An axial propeller in a pool cleaner draws water from all round its motor and throws it up through a grille. It needs a duct round its blades, and a free way in below them.

Datum: the plane of two screw seats, on the pump's axis.
- Seats: 40 mm to either side, for 2.9 mm screws.
- Motor flange: 64 mm across, its top at 9 mm. Its seal tower, 22 mm across, ends at 27 mm. The duct is lowered over both after they are fitted.
- Propeller: 57 mm across, blades from 38 to 52 mm. It must not touch, even with some error of position.
- Grille tube: 59 mm bore, its lower end at 60 mm. It comes down later with the casing and must not press on the duct.
- Flow: 10 m³/h. The inflow must not be throttled.
- Load: its own weight in knocks, and a swirl of at most 0.14 N m.
- 40,000 a year.

Water must enter at the sides and leave at the top, so the duct is a short tube on a cage of legs. It is moulded in ABS as one piece. The two mould halves shut on each other between the legs, and the openings need no slides.

The bore tapers from 59.6 to 59 mm. That leaves the blades a little over 1 mm all round: close enough to pump, wide enough for errors of position. The tube's top stops 0.6 mm short of the grille tube and carries on its bore.

The tube's mouth is 30 mm up, rounded and flared to about 63 mm. Between it and the motor flange 21 mm stay open. Twelve legs, 2 to 3 mm wide, leave about 3,700 mm² there, against 2,730 mm² in the bore, so the way in is not the throttle.

Inside the legs 65 mm are free, so the duct passes over the 64 mm flange. A foot ring 2.4 mm thick joins them, with two ears for the screws.

The part in CadQuery (millimetres):

```python
"""Pump duct. Stands on two screw seats, on a cage of legs; its origin lies on the pump's axis, at its feet."""

import cadquery as cq

WALL = 2.4  # thickness of the foot ring and its ears
PLAY = 0.3
SMALL = 2.9  # thread-forming screws
CLEAR = {SMALL: 3.2}
DUCT_D = 59
GRILLE_FOOT = 211
DUCT_FOOT, DUCT_Z, DUCT_EAR, DUCT_LEGS = 151, 181, 40, 12


def duct_cage():
    """The room inside the duct's legs."""
    return (
        cq.Workplane("XY")
        .polygon(DUCT_LEGS, DUCT_D + 2 * 4.7)
        .workplane(offset=DUCT_Z - DUCT_FOOT)
        .polygon(DUCT_LEGS, DUCT_D + 2 * 4.2)
        .loft(ruled=True)
    )


mouth, top, r = DUCT_Z - DUCT_FOOT, GRILLE_FOOT - 2 * PLAY - DUCT_FOOT, DUCT_D / 2

ears = (
    cq.Workplane("XY")
    .box(9, 2 * DUCT_EAR + 9, WALL, centered=(True, True, False))
    .edges("|Z")
    .fillet(4.4)
)
duct = cq.Workplane("XY").circle(r + 7).extrude(WALL).union(ears)

leg = (
    cq.Workplane("XY", origin=(0, 0, 1))
    .moveTo(r + 3.25, 0)
    .rect(6.5, 2 * 1.4)
    .workplane(offset=mouth + 11)
    .moveTo(r + 2, 0)
    .rect(4, 2 * 0.9)
    .loft(ruled=True)
)
for k in range(DUCT_LEGS):
    duct = duct.union(leg.rotate((0, 0, 0), (0, 0, 1), (k + 0.5) * 360 / DUCT_LEGS))

duct = duct.cut(duct_cage())

collar = cq.Workplane("XY", origin=(0, 0, mouth)).circle(r + 2.8).extrude(top - mouth, taper=1)
bore = (
    cq.Workplane("XZ")
    .polyline([(0, mouth - 1), (r + 2.5, mouth - 1), (r + 0.3, mouth + 3), (r, top + 1), (0, top + 1)])
    .close()
    .revolve(360, (0, 0, 0), (0, 1, 0))
    .edges("%CIRCLE")
    .edges("<<Z[1]")
    .fillet(4)
)
screws = (
    cq.Workplane("XY")
    .pushPoints([(0, -DUCT_EAR), (0, DUCT_EAR)])
    .circle(CLEAR[SMALL] / 2)
    .extrude(WALL)
)

result = duct.union(collar).cut(bore).cut(screws)
```
